Background: a picker's beam has two guide shafts between two side members. This plate ties their front ends together.

Datum: the beam's centre line at the shafts' end faces; x rearward, y across, z up.

- Shafts: 20 mm, at y ±77, z = 0, with M10 threads in their ends.
- Side members: 48 mm high, from y ±116 outward to ±127, with both outer edges bevelled (5 mm in y, 13 mm in z), beginning at x = −8. Their M5 screws enter at x = −1, z ±17.5. Their sawn ends should be covered.
- A sliding clamp plate comes forward to x = 6.
- An air cylinder, 28 mm across, passes lengthwise along the centre line, with fittings that reach 45 mm above that line and hoses beside it.
- Load: up to 225 N up or down at each shaft.
- Quantity: 400 a year.

The cylinder has to pass where a plain bar would be strongest. I cut a notch of 44 mm radius, open at the top, and carry the plate round below it in a belly 18 mm deep. If one shaft takes 225 N and the side member next to it gives no support, the middle sees 225 × 77 = 17,300 N mm. The moment grows toward the other shaft: where the belly ends, 33 mm past the middle, it is 225 × 110 = 24,800 N mm. On 19 × 18 mm that is about 24 MPa, easy for 6061.

The thickness of 19 mm is 13 mm for the countersunk M10 screws plus a 6 mm deep seat that locates each shaft. The plate ends exactly where the clamp plate arrives.

At each side a 5 mm lip covers the side member's end, and the M5 threads behind it are 14 mm deep. It is milled from plate, with the front edges rounded to 2 mm.

The model, in build123d:

```python
"""End plate. The notch lets the air cylinder pass.

x = 0 is the plate's front face, 13 mm in front of the brief's datum; y and z are the brief's.
END_X, SIDE_SCREW_X and GUIDE_X count from the picker's swivel axis, 623 mm behind that datum.
"""

from typing import NamedTuple
from build123d import *

FRONT = (-1, 0, 0)
REAR = (1, 0, 0)
NEAR = (0, -1, 0)
FAR = (0, 1, 0)
UP = (0, 0, 1)
BOTH = (-1, 1)
LEAD_IN = 0.5
PITCH = {3: 0.5, 4: 0.7, 5: 0.8, 6: 1, 8: 1.25, 10: 1.5, 12: 1.75, 16: 2}
BEAM_H = 48
BEAM_HALF = 127
BEAM_SEAT = 116
END_X, END_T, END_LIP, END_ROUND = -636, 19, 5, 2
NOTCH_R, NOTCH_Z, BELLY_R = 44, 22, 62
SIDE_SCREW_X = (-624, -112, -77)
SIDE_SCREW_Z = 17.5
GUIDE_D, GUIDE_Y, GUIDE_X = 20, 77, (-623, -100)
UNDER = (Align.CENTER, Align.CENTER, Align.MAX)


def aim(at, z=UP, x=None):
    """The place at a point whose z (and x) point the given ways."""
    return Location(Plane(at, x_dir=x or (FAR if abs(z[0]) > 0.9 else REAR), z_dir=z))


def block(x, y, z, mode=Mode.ADD):
    """A box between limits, in the piece being built."""
    with Locations([tuple(sum(span) / 2 for span in (x, y, z))]):
        Box(*(abs(b - a) for a, b in (x, y, z)), mode=mode)


def patch(x, y, radius=0, mode=Mode.ADD):
    """A rectangle between limits, in the sketch being drawn."""
    size = abs(x[1] - x[0]), abs(y[1] - y[0])
    with Locations((sum(x) / 2, sum(y) / 2)):
        RectangleRounded(*size, radius, mode=mode) if radius else Rectangle(*size, mode=mode)


def discs(points, d, mode=Mode.SUBTRACT):
    with Locations(*points):
        Circle(d / 2, mode=mode)


class Holes(NamedTuple):
    """Like holes in one face."""

    out: tuple  # the way their mouths look
    at: list
    d: float
    depth: float
    kind: str = "drill"  # drill, flat (a flat floor), sink (only that), tap, ream or bore (both with a lead-in)
    blind: bool = False
    fine: float = 0  # pitch, if not coarse
    seat: tuple = (0, 0)  # counterbore
    sink: float = 0  # countersink

    @property
    def pitch(self):
        return self.fine or PITCH[self.d]

    @property
    def mouth(self):
        return self.sink or (self.d + 2 * LEAD_IN if self.kind in ("ream", "bore") else 0)

    def places(self, lift=0):
        """Where screws sit: on the counterbore's floor, or a thickness above the mouth."""
        return [aim(p, self.out) * Pos(0, 0, lift - self.seat[1]) for p in self.at]


def drill(table):
    """Cuts a table of holes in the piece being built."""
    for h in table.values():
        with Locations(*(aim(p, h.out) for p in h.at)):
            Cylinder(h.d / 2, h.depth, align=UNDER, mode=Mode.SUBTRACT)
            if h.kind == "tap" and h.blind:
                Cylinder((h.d - h.pitch) / 2, h.depth + 2 * h.pitch, align=UNDER, mode=Mode.SUBTRACT)
            if h.seat[0]:
                Cylinder(h.seat[0] / 2, h.seat[1], align=UNDER, mode=Mode.SUBTRACT)
            if h.mouth:
                Cone(h.d / 2 - LEAD_IN, h.mouth / 2, (h.mouth - h.d) / 2 + LEAD_IN, align=UNDER, mode=Mode.SUBTRACT)


def side_taps(origin, along, z=0):
    """The tapped holes for both side members in a piece that starts at x = origin."""
    return {
        f"{name} side screws": Holes(out, [(x - origin, out[1] * BEAM_SEAT, z + s * SIDE_SCREW_Z) for x in along for s in BOTH], 5, 14, "tap", True)
        for name, out in (("near", NEAR), ("far", FAR))
    }


END_PLATE_HOLES = {
    "guide seats": Holes(REAR, [(END_T, s * GUIDE_Y, 0) for s in BOTH], GUIDE_D, END_X + END_T - GUIDE_X[0], "bore", True),
    "guide screws": Holes(FRONT, [(0, s * GUIDE_Y, 0) for s in BOTH], 11, GUIDE_X[0] - END_X, sink=22.4),
    **side_taps(END_X, SIDE_SCREW_X[:1]),
}

with BuildPart() as plate:
    with BuildSketch(Plane.YZ) as outline:
        discs([(0, NOTCH_Z)], 2 * BELLY_R, Mode.ADD)
        patch((-BEAM_HALF, BEAM_HALF), (0, 2 * BELLY_R), mode=Mode.SUBTRACT)
        RectangleRounded(2 * BEAM_HALF, BEAM_H, 6)
        discs([(0, NOTCH_Z)], 2 * NOTCH_R)
        fillet([v for v in outline.vertices() if abs(v.Y - BEAM_H / 2) < 0.1 and abs(v.X) < GUIDE_Y], 6)
        fillet([v for v in outline.vertices() if abs(v.Y + BEAM_H / 2) < 0.1 and abs(v.X) < GUIDE_Y], 12)
    extrude(amount=END_T)
    fillet(plate.edges().group_by(Axis.X)[0], END_ROUND)
    for s in BOTH:
        block((END_LIP, END_T), (s * BEAM_SEAT, s * BEAM_HALF), (-BEAM_H, BEAM_H), Mode.SUBTRACT)
    drill(END_PLATE_HOLES)

result = plate.part
```
